For a wall-hung control cabinet we need the end that closes it at the bottom, where the mains lead comes in. One per cabinet, 60 cabinets a year.

The cabinet's back and two sides are a single U of 2 mm steel sheet, 570 mm wide and 387 mm deep outside, with 4 mm outside radii at its two bends. This end meets the U's edges. The door frame, also 2 mm steel, lies across the front edges at 387 mm.

With the middle of the cabinet's back as datum, the mains inlet is centred 237 mm toward the hinge side and 327 mm forward. It has an M32 thread, a 55 mm flange outside and a lock nut inside that grips up to 5 mm. People pull on its plug when they disconnect it. No dust may enter at the edges, and the room is damp at times.

Edges that let no dust in mean a continuous weld, and that favours a plain flat plate over a folded lid. It is DC01 sheet, 2 mm like the shell and frame, so both sides of each seam heat alike. The inlet's lock nut can grip that thickness.

The plate is 570 × 387 mm, the full outside size of the U, and sits on the ends of its walls. The seam is then at an outside corner, easy to reach. Two corners have a 4 mm radius to follow the shell's bends. The other two are square, where the door frame crosses.

The inlet's hole is 32.5 mm. It lies 48 mm from the side and 60 mm from the front edge, so the 55 mm flange rests fully on metal and the nearby welded corner stiffens it against pulls on the plug. Laser cutting does it all; paint follows once the cabinet is welded.

The part in OpenSCAD (millimetres):

```openscad
// Cabinet bottom.

$fn = 96;

SHEET_T = 2;
BEND_R = 2;
CABINET_W = 570;
CABINET_H = 387;
MAINS_AT = [-237, 327];
MAINS_THREAD = 32;

eps = 0.01;

module cabinet_top() {
    r = BEND_R + SHEET_T;
    linear_extrude(SHEET_T)
        hull() {
            for (side = [-1, 1])
                translate([side * (CABINET_W / 2 - r), r])
                    circle(r);
            translate([-CABINET_W / 2, r])
                square([CABINET_W, CABINET_H - r]);
        }
}

difference() {
    cabinet_top();
    translate([MAINS_AT[0], MAINS_AT[1], -eps])
        cylinder(r = MAINS_THREAD / 2 + 0.25, h = SHEET_T + 2 * eps);
}
```
